A door closer's forearm is a flat tube made of two equal halves, split along its length; you design the half. Two per closer make 200,000 a year.

Measure from the elbow's axis, which crosses the tube's flat faces. A steel barrel is welded in there: a 12 mm neck passes through both faces, and a 19 mm shoulder lies against one. The neck is 10.9 mm long and should stand about 0.5 mm proud. At 132 mm the tube ends on a steel bush, 8 mm in diameter with a 10.4 mm flange, also welded. An M6 rod screws in through the bush and can reach to within 23 mm of the elbow's axis. The forearm is pushed lengthwise with up to 650 N. It is seen from below, so it should look tidy.

The neck's length makes the tube 10.4 mm thick. It is 19.5 mm wide at the elbow, just covering the barrel's shoulder, and narrows between 94 and 120 mm to a round nose that fits the bush. The edges have a 5 mm radius toward the nose, but only 2.4 mm round the elbow. With 5 mm there too, the flat would be only 9.5 mm wide, less than the neck, and the shoulder would touch only a patch 3.5 mm long on the side toward the nose. With 2.4 mm the flat is 19.5 - 2 x 2.4 = 14.7 mm wide, so the shoulder bears on a ring at least 1.35 mm wide round the neck. The welding jig need only press it home for the barrel to stand square and at its height. Between 12 and 40 mm from the elbow's axis the radius grows to 5 mm, so the nose still fits the bush. The sharper edge is 1.2 mm inside, the sheet's own thickness, which DC01 bends to without cracking.

Each half is a shallow channel with well-rounded edges, pressed from 1.2 mm DC01, a soft sheet that draws and welds well. Inside, 8 mm of height leaves the 6 mm rod free. The second half is the same piece turned round, so one tool makes both. They meet along the middle of the flat faces with a 0.1 mm gap for the laser weld.

The weakest section is at the elbow, where the neck's hole takes 12 mm out of each face. About 33.5 mm² remains in the two halves: 650/33.5 = 19 MPa. The sheet is therefore chosen for pressing and welding, not strength. Paint follows welding.

The part in FreeCAD (millimetres):

```python
"""Sleeve half."""

import math

import FreeCAD as App
import Part
from FreeCAD import Vector

BARREL_NECK_D = 12
SLEEVE_L, SLEEVE_W, SLEEVE_T, SHEET, SEAM = 132, 19.5, 10.4, 1.2, 0.1
TAPER_FROM, TAPER_TO, TAPER_R = 94, 120, 90
SEAT_EDGE_R, BLEND_FROM, BLEND_TO = 2.4, 12, 40  # sharper edges round the elbow seat the barrel's shoulder, then blend away


def line(a, b):
    return Part.LineSegment(a, b).toShape()


def arc(a, b, c):
    return Part.Arc(a, b, c).toShape()


def blend_section(x, y, r, z):
    """A rectangle reaching x and y from the axis, at height z, its two outer corners rounded."""
    k = r * (1 - math.sqrt(0.5))
    return Part.Wire([
        line(Vector(-x, -y, z), Vector(x - r, -y, z)),
        arc(Vector(x - r, -y, z), Vector(x - k, k - y, z), Vector(x, r - y, z)),
        line(Vector(x, r - y, z), Vector(x, y - r, z)),
        arc(Vector(x, y - r, z), Vector(x - k, y - k, z), Vector(x - r, y, z)),
        line(Vector(x - r, y, z), Vector(-x, y, z)),
        line(Vector(-x, y, z), Vector(-x, -y, z)),
    ])


def above(z):
    return Part.makeBox(4 * SLEEVE_W, 4 * SLEEVE_W, 4 * SLEEVE_W, Vector(-2 * SLEEVE_W, -2 * SLEEVE_W, z))


def sleeve_form(inset, past=0, back=SLEEVE_W):
    """The forearm's outside, or its inside if inset by the sheet; it runs past the nose, and back beyond the seam."""
    nose, end = SLEEVE_T / 2 - inset, -SLEEVE_L - past
    mid = SLEEVE_W / 2 * math.sqrt(0.5)
    wide, slim = SLEEVE_W / 2, SLEEVE_T / 2

    # the taper's two bends, each an arc that starts and ends at reach from its corner
    bend = math.atan2(wide - slim, TAPER_TO - TAPER_FROM)
    reach = TAPER_R * math.tan(bend / 2)
    along = Vector(-math.sin(bend), 0, -math.cos(bend)) * reach
    to_mid = Vector(math.cos(bend / 2), 0, -math.sin(bend / 2)) * TAPER_R
    upper, lower = Vector(wide, -nose, -TAPER_FROM), Vector(slim, -nose, -TAPER_TO)
    upper_start = upper + Vector(0, 0, reach)
    lower_end = lower - Vector(0, 0, reach)

    plan = Part.Face(Part.Wire([
        line(Vector(wide, -nose, 0), upper_start),
        arc(upper_start, upper_start - Vector(TAPER_R, 0, 0) + to_mid, upper + along),
        line(upper + along, lower - along),
        arc(lower - along, lower_end + Vector(TAPER_R, 0, 0) - to_mid, lower_end),
        line(lower_end, Vector(slim, -nose, end - inset)),
        line(Vector(slim, -nose, end - inset), Vector(-back, -nose, end - inset)),
        line(Vector(-back, -nose, end - inset), Vector(-back, -nose, wide)),
        line(Vector(-back, -nose, wide), Vector(0, -nose, wide)),
        arc(Vector(0, -nose, wide), Vector(mid, -nose, mid), Vector(wide, -nose, 0)),
    ]))
    if inset:
        plan = plan.makeOffset2D(-inset, join=2)
    body = plan.extrude(Vector(0, 2 * nose, 0))
    edges = [
        e for e in body.Edges
        if abs(e.CenterOfMass.y) > nose - 0.1 and e.CenterOfMass.z > end + 0.1 and e.CenterOfMass.x > 2 - back
    ]
    sharp, soft = SEAT_EDGE_R - inset, nose - 0.2
    blend = Part.makeLoft(
        [blend_section(wide - inset, nose, r, -z) for r, z in ((soft, BLEND_TO), (sharp, BLEND_FROM))],
        True,
        True,
    )
    near = body.makeFillet(sharp, edges).common(above(-BLEND_FROM))
    far = body.makeFillet(soft, edges).cut(above(-BLEND_TO))
    return near.fuse(blend).fuse(far).removeSplitter()


seam_side = Part.makeBox(SLEEVE_W, 2 * SLEEVE_W, 4 * SLEEVE_L, Vector(SEAM / 2, -SLEEVE_W, -2 * SLEEVE_L))
barrel_neck = Part.makeCylinder(BARREL_NECK_D / 2, 2 * SLEEVE_T, Vector(0, SLEEVE_T, 0), Vector(0, -1, 0))

result = (
    sleeve_form(0)
    .cut(sleeve_form(SHEET, past=1))
    .common(seam_side)
    .cut(barrel_neck)
    .removeSplitter()
)
Part.show(result)
```
